- Takes the end-of-stroke blow inside an air cylinder of 20 mm bore; 40,000 a year.
- Sits on a flat shoulder, the datum, round a metal hub: 12 mm diameter up to 0.7 mm, then a 12.8 mm lip up to 1.2 mm, chamfered 0.3 mm to 12.2 mm at its end. It must go on by hand and stay on.
- A flat metal face strikes it 2 mm above the shoulder; that height sets the stroke.
- Each blow brings 0.055 J plus up to 314 N of air force. It should stay under about 1.3 kN, and metal must never meet metal.
- Air enters from the side through a 1.5 mm hole, centred 1 mm above the shoulder. With the striking face at rest on the part, air must still get behind all of it.
- Dry air with traces of grease, -10 to 60 °C.

Urethane of 95 Shore A takes repeated blows, and a moulding gives the ring and its snap in one piece. It is 17 mm outside, 13 mm inside and 2 mm thick, so it stands 0.8 mm above the hub. Cold, its stiffness is about 7.7 kN/mm by estimate: 314 + √(314² + 2 × 55 × 7,700) makes 1.3 kN. The hot squeeze has to be tested against the 0.8 mm.

A tongue 0.6 mm thick reaches in to 12 mm and lies in the hub's groove. It stretches by 7% over the lip, little enough for fingers, and a 0.3 mm chamfer starts it.

The outside leaves a 1.5 mm gap to the bore, into which the air hole opens. Three slots, 1.5 mm wide and 0.5 mm deep, cross the struck face. Without them the ring could seal off the middle of the piston and weaken the start.

The model, in CadQuery:

```python
"""Bumper. Its origin is on its seat. The slotted face takes the blow."""

import cadquery as cq

EDGE = 0.3  # lead-ins and broken edges
BUMPER_D, BUMPER_BORE, BUMPER_T = 17, 13, 2  # urethane, 95 Shore A
TONGUE_T = 0.6  # lies in the hub's groove
SLOTS, SLOT_W, SLOT_DEPTH = 3, 1.5, 0.5  # let air across the bumper's face at the stop
HUB_GROOVE_D = 12


def half_section(*points):
    """A closed outline of (diameter, z) points, to revolve about z."""
    return cq.Workplane("XZ").polyline([(d / 2, z) for d, z in points]).close()


bumper = (
    half_section(
        (HUB_GROOVE_D + 2 * EDGE, 0), (BUMPER_D, 0), (BUMPER_D, BUMPER_T), (BUMPER_BORE, BUMPER_T),
        (BUMPER_BORE, TONGUE_T), (HUB_GROOVE_D, TONGUE_T), (HUB_GROOVE_D, EDGE))
    .revolve(360, (0, 0, 0), (0, 1, 0))
    .faces(">Z").workplane(origin=(0, 0, 0))
    .polarArray(BUMPER_D / 2, 0, 360, SLOTS)
    .rect(BUMPER_D / 2, SLOT_W)
    .cutBlind(-SLOT_DEPTH)
)

result = bumper
```
